A desk needs a slim diagonal on each side to stop it folding sideways. Design the diagonal itself; the bracket at its lower end exists. Datum: the lower end of the diagonal's straight axis.

The bracket offers a flat tongue, 26 mm wide, that lies beside the first 15 mm of the axis, 1.2 mm off it. The two are welded. At the top, an M8 bolt screws into a seat 15 mm across, 290.3 mm along the axis. That seat is also 1.2 mm off the axis, but faces a quarter turn round from the tongue.

The force is 340 N, pull or push. Knees pass close by, so stay within 15 mm of the axis. It is used indoors and will be coated all over. We build 20,000 a year.

A straight tube with flattened ends does this in one piece. It is S235, 16 mm across with a 1.2 mm wall. Pressed flat, each end is 2.4 mm thick, so its faces lie exactly 1.2 mm off the axis, where the tongue and the seat are. The two flats are a quarter turn apart.

The lower flat is 15 mm long, to match the tongue. The upper one is 32 mm long and has a 9 mm hole, 12 mm from its end, with room for the bolt's head. A taper of about 19 mm leads each flat back to the round. The flats spread to about 24 mm, inside the limit.

At the hole, 340 N on 37 mm² is only 9 MPa. The round middle keeps the part from buckling when pushed. The ends close the tube, so a 3 mm hole vents it for coating.

The part in CadQuery (millimetres):

```python
"""Brace. Along z; the upper flat is square to the lower one."""

from math import cos, pi, radians
import cadquery as cq

HEIGHT = 750
TOP_T = 18
UNDERSIDE = HEIGHT - TOP_T
FOOT_H = 18
CLEAR = {6: 6.6, 8: 9}  # ISO 273 medium holes
FLANGE_T = 1.5
PLATE_T = 3
LEAN = 35
SEAT_Z = FOOT_H + FLANGE_T
TIP_Z = SEAT_Z + PLATE_T
BRACE_D, BRACE_LEAN, BRACE_AT = 16, 40, 550
EAR_KNEE = 17
LAP_FROM, LAP_L = 3, 15  # the ear is the bracket at the lower end, a stamping spot-welded behind the pressed end
BRACE_WALL, EYE_L, EYE_HOLE, EYE_Z = 1.2, 32, 12, UNDERSIDE - 19  # the upper pressed end and its bolt
VENT_D, VENT_AT = 3, 60  # vents the tube for coating; on its upper, outer side, so far from the upper end
FLAT_T, FLAT_W, TAPER_L = 2 * BRACE_WALL, pi * (BRACE_D - BRACE_WALL) / 2 + BRACE_WALL, 1.2 * BRACE_D
BRACE_Z = TIP_Z + BRACE_AT * cos(radians(LEAN))
ON_EAR = cq.Location((EAR_KNEE, 0, PLATE_T / 2), (0, 1, 0), 90 - BRACE_LEAN) * cq.Location(
    (-(PLATE_T + FLAT_T) / 2, 0, LAP_FROM)
)
EYE_AT = (EYE_Z - BRACE_Z - ON_EAR.toTuple()[0][0]) / cos(radians(BRACE_LEAN))
BRACE_L = EYE_AT + EYE_HOLE


def taper(length, wall):
    return (
        cq.Workplane("XY", origin=(0, 0, length))
        .slot2D(FLAT_W - 2 * wall, FLAT_T - 2 * wall, 90)
        .workplane(offset=TAPER_L)
        .slot2D(BRACE_D + 0.1 - 2 * wall, BRACE_D - 2 * wall, 90)
        .loft(ruled=True)
    )


def pressed_end(length):
    """A tube's end at z = 0, pressed flat along x, and its taper back to the round."""
    flat = cq.Workplane("XY").box(FLAT_T, FLAT_W, length, centered=(True, True, False))
    return taper(length, 0).cut(taper(length, BRACE_WALL - 0.02)).union(flat)


r, lower, upper = BRACE_D / 2, pressed_end(LAP_L), pressed_end(EYE_L)
upper = (
    upper.rotate((0, 0, 0), (0, 0, 1), 90)
    .rotate((0, 0, 0), (1, 0, 0), 180)
    .translate((0, 0, BRACE_L))
)
eye = cq.Workplane("XZ", origin=(0, 0, EYE_AT)).circle(CLEAR[8] / 2).extrude(r, both=True)
vent = cq.Workplane("YZ", origin=(0, 0, BRACE_L - VENT_AT)).circle(VENT_D / 2).extrude(BRACE_D)

brace = (
    cq.Workplane("XY", origin=(0, 0, LAP_L + TAPER_L))
    .circle(r)
    .circle(r - BRACE_WALL)
    .extrude(BRACE_L - LAP_L - EYE_L - 2 * TAPER_L)
    .union(lower)
    .union(upper)
    .cut(eye)
    .cut(vent)
)

result = brace
```
